This wall closes the rear of a drawer box and is the last piece to go in. Heights are from the box's lower edge.

1. The two sides are 12 mm thick and 240 high, with outer faces 277.5 mm apart. Their rear ends are in one plane.
2. A slide runs along each outer face with no room to spare, so nothing may project sideways.
3. The bottom panel is already in place. Its upper face is at height 14, and it reaches 3 mm behind the sides' ends.
4. The box must be held square while the glue sets.
5. In use, 5 kg of contents may slide against the wall when the drawer is shut.
6. There is at least 30 mm of free space behind the box.
7. Needed: 800 a year, as cheaply as the job allows.

Since the bottom is already in, the wall stands on it: it is 226 mm high, from the bottom's upper face to the top of the sides. It needs no groove.

It is 9 mm plywood, sawn to 277.5 mm, flush with the sides' outer faces and clear of the slides. The router takes a rebate 12 mm wide and 4 deep from each end. The middle part, 253.5 mm wide, then fits between the sides and sets their spacing, and the remaining 5 mm lip closes over their ends. That holds the box square without clamping blocks and gives glue two faces at each corner.

Contents that slide back push the wall away from the sides, so the glue takes the load; 5 kg is little for two joints 226 mm high. There are no holes to drill.

The part in OpenSCAD (millimetres):

```openscad
/*
Drawer back, placed as in the drawer.

The box's lower edge, the brief's datum for heights, is at z = 10;
y runs to the rear from the front of the drawer's face.
*/

$fn = 96;

WIDTH = 1400;
OVERHANG = 12;
LEG_W = 52;
LEG_T = 15;
LEG_X = WIDTH / 2 - OVERHANG;
CASE_X = LEG_X - LEG_T;
POST = LEG_W - LEG_T;
INNER_X = CASE_X - POST;
STILE_W = 40;
STILE_X = 318;
BAY_X = STILE_X + STILE_W / 2;  // stile and divider lie flush on the drawer's side
PLANK_T = 15;
BAY_W = INNER_X - BAY_X;
SLIDE_T = 10.25;
BOX_W = BAY_W - 2 * SLIDE_T;
BOX_L = 299;
BOX_Z = [10, 250];  // the box's top lies below the finger notch in the drawer's face
SIDE_T = 12;
BOX_END_T = 9;
REBATE_LIP = 5;
BOTTOM_T = 4;
BOTTOM_H = 20;

SIDE_X = BOX_W / 2 - SIDE_T;  // inner face of a side
BOX_Y = [PLANK_T, PLANK_T + BOX_L];
SIDE_Y = [BOX_Y[0] + REBATE_LIP, BOX_Y[1] - REBATE_LIP];

// Front or back of the box between two values of y, rebated for the sides.
module box_end(outer, inner, zs) {
    lip = abs(SIDE_Y[0] - outer) < abs(SIDE_Y[1] - outer) ? SIDE_Y[0] : SIDE_Y[1];
    translate([0, 0, zs[0]])
        linear_extrude(zs[1] - zs[0])
            polygon([
                [-BOX_W / 2, outer],
                [-BOX_W / 2, lip],
                [-SIDE_X, lip],
                [-SIDE_X, inner],
                [SIDE_X, inner],
                [SIDE_X, lip],
                [BOX_W / 2, lip],
                [BOX_W / 2, outer]
            ]);
}

box_end(BOX_Y[1], BOX_Y[1] - BOX_END_T, [BOTTOM_H + BOTTOM_T, BOX_Z[1]]);
```
